A safety laser scanner guards the floor round a machine. This bracket holds it on a flat cabinet wall and shields it from above.

Datum: the wall's face and vertical centreline, heights from the floor.
- Scanner case: 105 mm wide, 99 mm deep, underside at 279 mm, top at 318 mm, front 104 mm from the wall. Mass 0.7 kg.
- Its optical hood, up to 88 mm across, stands on the case up to 352 mm. Its view to the front and both sides must stay clear.
- The case has two M4 threads, 8 mm deep, in each side: 297 mm high, 26 and 70 mm from the wall.
- The wall offers two M5 threads at ±35 mm, 335 mm high, and a 12 mm cable hole on the centreline at 297 mm.
- The scanner must go in from the front without being forced, whatever the bracket's tolerance.
- Floor-level splashing and daily cleaning.
- 100 a year.

One blank of 3 mm 316 does the whole job: a back on the wall, two cheeks for the scanner's side threads and a roof over the hood. It is laser-cut; the roof is bent first, then the cheeks. Square front corners on roof and cheeks would stand 104 mm out from the wall, at shin height and in the way of a cleaning hand. These six corners are therefore rounded to 5 mm, and all cut edges are deburred before bending.

The cheeks span only 279 to 315 mm in height, so they end 3 mm below the hood and leave its view open. The roof's underside is at 355 mm, 3 mm above the hood. It is 97 mm wide and reaches out 104 mm, which covers the hood and the case's full depth.

Bent cheeks never stand exactly at the case's width. A gap of 0.5 mm on each side, with the cheeks 106 mm apart, would be too little: a bend that is 0.5° out moves a cheek's front edge by 101 × tan 0.5° = 0.9 mm, and two such bends would leave 104.2 mm for a case of 105 mm. The cheeks are therefore drawn 108 mm apart, 3 mm wider than the scanner, with ±0.5 mm on that width and ±0.5° on the bends. At worst 105.7 mm then stays open, so the case slides in freely, and shims to the gap found at each screw, nominally three of 0.5 mm, keep it from being squeezed.

Cheek holes are 4.5 mm, wall holes 5.5 mm, and the cable hole repeats the wall's 12 mm so that one grommet seals both sheets.

The model, in build123d:

```python
"""Scanner bracket. As it sits on its wall: a back, two cheeks for the scanner, and a roof over it. x runs along the wall from its centreline, y up from the floor, and z out from the wall's face."""

from build123d import *

CLEAR = {2.5: 2.9, 3: 3.4, 4: 4.5, 5: 5.5, 6: 6.6, 8: 9}
SCANNER_W = 105
SCANNER_Z = 279
BRACKET_T, BRACKET_Z, BRACKET_REACH, CHEEK_H, CHEEK_SCREWS, CHEEK_SCREW_Z = 3, (268, 358), 104, 36, (26, 70), 297
SCANNER_SHIM, SHIMS = (4, 8, 0.5), 3  # DIN 988, nominally three at each screw; shims take up what room the bends leave between cheek and scanner
BRACKET_CORNER = 5  # on the front corners, which stand out at shin height; all cut edges are deburred before bending
BRACKET_SCREWS = [(-35, 335), (35, 335)]
SCANNER_CABLE_Z = 297
GROMMET_HOLE = 12
TOP = (Align.CENTER, Align.CENTER, Align.MAX)


def bored(d, depth):
    Cylinder(d / 2, depth, align=TOP, mode=Mode.SUBTRACT)


def at(plane, points):
    return Locations([plane * Pos(x, y) for x, y in points])


def folded(path, t):
    """The section of a bent sheet: its outside follows the path and turns left, with an inside radius of one thickness."""
    path = [Vector(p) for p in path]
    inward = [(b - a).normalized().rotate(Axis.Z, 90) for a, b in zip(path, path[1:])]
    inside = [p + (a + b) * (t / (1 + a.dot(b))) for p, a, b in zip(path, inward[:1] + inward, inward + inward[-1:])]
    with BuildSketch() as sketch:
        with BuildLine():
            FilletPolyline(path, radius=2 * t)
            FilletPolyline(inside, radius=t)
            Line(path[0], inside[0])
            Line(path[-1], inside[-1])
        make_face()
    return sketch.sketch


BRACKET_W, ROOF_W = SCANNER_W + 2 * (SHIMS * SCANNER_SHIM[2] + BRACKET_T), SCANNER_W - 2 * BRACKET_T  # 108 ± 0.5 between the cheeks, bends ± 0.5°

with BuildPart() as bracket:
    extrude(Plane.YZ * folded([(BRACKET_Z[0], 0), (BRACKET_Z[1], 0), (BRACKET_Z[1], BRACKET_REACH)], BRACKET_T), ROOF_W / 2 - 1, both=True)
    cheeks = folded([(-BRACKET_W / 2, BRACKET_REACH), (-BRACKET_W / 2, 0), (BRACKET_W / 2, 0), (BRACKET_W / 2, BRACKET_REACH)], BRACKET_T)
    extrude(Plane.XZ.offset(-SCANNER_Z) * cheeks, CHEEK_H, dir=(0, 1, 0))
    with at(Plane.XY.offset(BRACKET_T), BRACKET_SCREWS):
        bored(CLEAR[5], BRACKET_T)
    with at(Plane.XY.offset(BRACKET_T), [(0, SCANNER_CABLE_Z)]):
        bored(GROMMET_HOLE, BRACKET_T)
    with at(Plane.YZ, [(CHEEK_SCREW_Z, out) for out in CHEEK_SCREWS]):
        Cylinder(CLEAR[4] / 2, 2 * BRACKET_W, mode=Mode.SUBTRACT)
    fillet(bracket.edges().group_by(Axis.Z)[-1].filter_by(lambda edge: edge.length < 2 * BRACKET_T), BRACKET_CORNER)

result = bracket.part
```
